First wheel of a toy's clockwork, turning freely on a 1.8 mm steel arbor. Levels in mm run along the arbor from the gear case's outer back; the case's inner face is at 1.0, the partition's at 4.9.

It drives an acetal pinion of 8 teeth, module 0.3, 20°, shifted outward by 0.3 module, five times as fast. Centres are 7.2 apart and may open by 0.1; the pinion's teeth span levels 2.35 to 4.8. Below them, on the same shaft, a wheel of 5.1 tip radius turns at levels 1.25 to 2.35.

The arbor carries an acetal clutch at levels 3.55 to 4.8: a 4.2 core and two springy arms whose tips stand at 4.4 radius. Wound clockwise, seen from the far end, they must click past. Let go, they must drive this gear with 9 N mm, or 16 at the very worst. It turns at 0.4 turns a second. Quantity: 200,000 a year.

Five times an 8-tooth pinion makes 40 teeth. The load is small: 9 N mm at a 6 mm pitch radius is 1.5 N. The pinion is shifted outward, so I shift these teeth inward to match, and make their tips 0.07 mm longer so that they still overlap when the centres open.

Gear and clutch share the same height. The rim is therefore a cup with 12 ratchet teeth inside, and the clutch's arms work within it. The hub is 3.5 mm thick, which clears the neighbouring wheel by 0.37 mm. The toothed rim lies partly over the 1.9 mm bore, so the tooth force can't cock the gear.

Nylon runs well against the acetal pinion and clutch, and injection moulding forms teeth, ratchet and bore in one core. Each end has only 0.1 mm to its neighbour, so the gate sits in a pocket 0.5 mm deep in the hub's end, where its stub can't rub.

The model, in build123d:

```python
"""Main gear. Turns freely on the arbor, with its teeth over its bore so that it can't cock; the clutch drives it by the ratchet inside its rim."""

import math
from build123d import *

FINE_PLAY = 0.1  # on the diameter of a clockwork bearing
POINT = 0.2  # on the ends of thin shafts and pins
ARBOR_D = 1.8
CASE_WALL = 1
GEAR_ROOM_TOP = 4.9
HIGH_LEVEL = 2.65
MAIN_FACE_W = 1.4
MODULE, PRESSURE_ANGLE, SHIFT, BACKLASH = 0.3, 20, 0.3, 0.06
LONG_TOOTH = 0.07  # on the wheels' tips and off the pinions' roots: the contact ratio stays 1.2 while the centres open by 0.1
MAIN_TEETH = 40
PINION_TEETH = 8
PINION_TIP_R = 1.55
MAIN_HUB_D = 3.5
GATE_POCKET_L, GATE_POCKET_W, GATE_POCKET_DEPTH = 1.4, 1.2, 0.5  # in the hubs of main gear and clutch, which run close on every face
MAIN_POCKET_R = 0.5
CLICK_TEETH, CLICK_TIP_R, CLICK_ROOT_R, CLICK_RIM_R, CLICK_FLOOR = 12, 4.05, 4.65, 5.4, 3.45
CLICK_AHEAD = 9
CLUTCH_ARM_TO = 135


def polar(r, angle, about=(0, 0)):
    return (about[0] + r * math.cos(math.radians(angle)), about[1] + r * math.sin(math.radians(angle)))


def slope(angle):
    return math.tan(math.radians(angle))


def spindle(*steps):
    """A turned shape from (diameter, from, to) steps, with a lead-in at both ends."""
    with BuildPart() as shaft:
        for d, low, high in steps:
            with Locations((0, 0, low)):
                Cylinder(d / 2, high - low, align=(Align.CENTER, Align.CENTER, Align.MIN))
        ends = shaft.edges().filter_by(GeomType.CIRCLE).group_by(Axis.Z)
        chamfer(ends[0] + ends[-1], POINT)
    return shaft.part


def gear_outline(teeth):
    """Involute teeth, the first on +x; pinions are shifted outward, with radial flanks below the base circle, and wheels inward."""
    pinion = teeth == PINION_TEETH
    shift = SHIFT if pinion else -SHIFT
    pitch = MODULE * teeth / 2
    base, root = pitch * math.cos(math.radians(PRESSURE_ANGLE)), pitch - MODULE * (1.25 - shift) - (LONG_TOOTH if pinion else 0)
    tip = PINION_TIP_R if pinion else pitch + MODULE * (1 + shift) + LONG_TOOTH
    thickness = MODULE * (math.pi / 2 + 2 * shift * slope(PRESSURE_ANGLE)) - BACKLASH / 2
    involute = lambda r: math.sqrt(max(r / base, 1) ** 2 - 1) - math.acos(min(base / r, 1))
    half = lambda r: math.degrees(thickness / 2 / pitch + involute(pitch) - involute(r))
    radii = (max(base, root), (max(base, root) + tip) / 2, tip)
    edges = []
    for turn in (360 * k / teeth for k in range(teeth)):
        rising, falling = [polar(r, turn - half(r)) for r in radii], [polar(r, turn + half(r)) for r in radii[::-1]]
        following = polar(radii[0], turn + 360 / teeth - half(radii[0]))
        gap = [falling[-1], polar(root, turn + half(base)), polar(root, turn + 360 / teeth - half(base)), following] if base > root else [falling[-1], following]
        edges += [Edge.make_three_point_arc(*rising), Edge.make_line(rising[-1], falling[0]), Edge.make_three_point_arc(*falling)]
        edges += [Edge.make_line(a, b) for a, b in zip(gap, gap[1:])]
    return Face(Wire(edges))


LOW_SHOULDER, HIGH_SHOULDER = CASE_WALL + 0.1, GEAR_ROOM_TOP - 0.1


def gate_pocket(start, level):
    """A notch in a hub's lower end, from that radius outward along +y; it keeps the gate's vestige behind the thrust face."""
    with BuildPart() as pocket:
        with Locations((0, start, level)):
            Box(GATE_POCKET_W, GATE_POCKET_L, GATE_POCKET_DEPTH, align=(Align.CENTER, Align.MIN, Align.MIN))
    return pocket.part


pitch = 360 / CLICK_TEETH
with BuildPart() as gear:
    add(spindle((MAIN_HUB_D, LOW_SHOULDER, CLICK_FLOOR - 0.1)))
    extrude(Plane.XY.offset(HIGH_LEVEL - 0.05) * gear_outline(MAIN_TEETH), MAIN_FACE_W)
    with Locations((0, 0, HIGH_LEVEL)):
        Cylinder(CLICK_RIM_R, HIGH_SHOULDER - HIGH_LEVEL, align=(Align.CENTER, Align.CENTER, Align.MIN))
    with BuildSketch(Plane.XY.offset(CLICK_FLOOR)):
        Polygon(*[polar(r, CLUTCH_ARM_TO + CLICK_AHEAD + pitch * (k + part)) for k in range(CLICK_TEETH) for r, part in ((CLICK_ROOT_R, 0), (CLICK_TIP_R, 0), (CLICK_TIP_R, 0.12))], align=None)
    extrude(amount=2, mode=Mode.SUBTRACT)
    add(gate_pocket(MAIN_POCKET_R, LOW_SHOULDER), mode=Mode.SUBTRACT)
    Hole((ARBOR_D + FINE_PLAY) / 2)

result = gear.part
```
